A wearable control harness rests on the operator's shoulders through two rigid yokes. Each yoke needs something soft under it.

- The yoke's underside is a flat strip 37 wide and 156 long, with hard edges.
- On the left yoke a groove 6.4 wide runs along the strip, its middle 11.5 from the strip's centreline. Two thin wires lie in it and should be kept in.
- Weight on each shoulder is about 10 N, and a downward yank at an outstretched hand can add 150 N for a moment.
- Different people wear it, over ordinary clothes, for up to an hour at a time.
- The same piece should suit left and right.
- 20 a year.

Foam 5 mm thick, cut flat by laser and glued on, spreads the load under the yoke. At 33 x 152 mm the pad has about 4,960 mm² of area. If all of it bears, 10 N gives roughly 2 kPa, and a yank to 160 N about 32 kPa.

The width comes from the yoke. The pad stays 2 mm inside each edge, so its sides don't catch on clothes. It still covers the wire groove, whose far edge lies 14.7 mm from the centreline, and leaves 1.8 mm of foam beyond it to glue down. The pad thus closes the groove along its own length.

That sets the length too. The strip is 156 mm long, so a 96 mm pad would leave 60 mm of groove open, and the wires could drop out there. The pad is therefore 152 mm long, and is glued on with its middle on the strip's middle, 2 mm inside each end. With the rounded corners, at most 5 mm of the strip's groove stays open at either end, too little for a wire to drop out.

In front of the strip the groove runs on, open, for about 70 mm down to the chest pad. On the left yoke, cloth tape 12 mm wide must cover it there before the harness is worn. The model still lacks this tape.

It is symmetrical, so one piece serves both sides. The corners have an 8 mm radius, because square foam corners are the first to peel.

CAD program (OpenSCAD, mm):

```openscad
// Shoulder pad.

$fn = 96;

YOKE_W = 37;
SHOULDER_PAD_T = 5;
PAD_L = 2 * 76;  // long enough to close the yoke's wire groove
PAD_R = 8;

linear_extrude(SHOULDER_PAD_T)
    offset(r = PAD_R)
        square([YOKE_W - 4 - 2 * PAD_R, PAD_L - 2 * PAD_R], center = true);
```
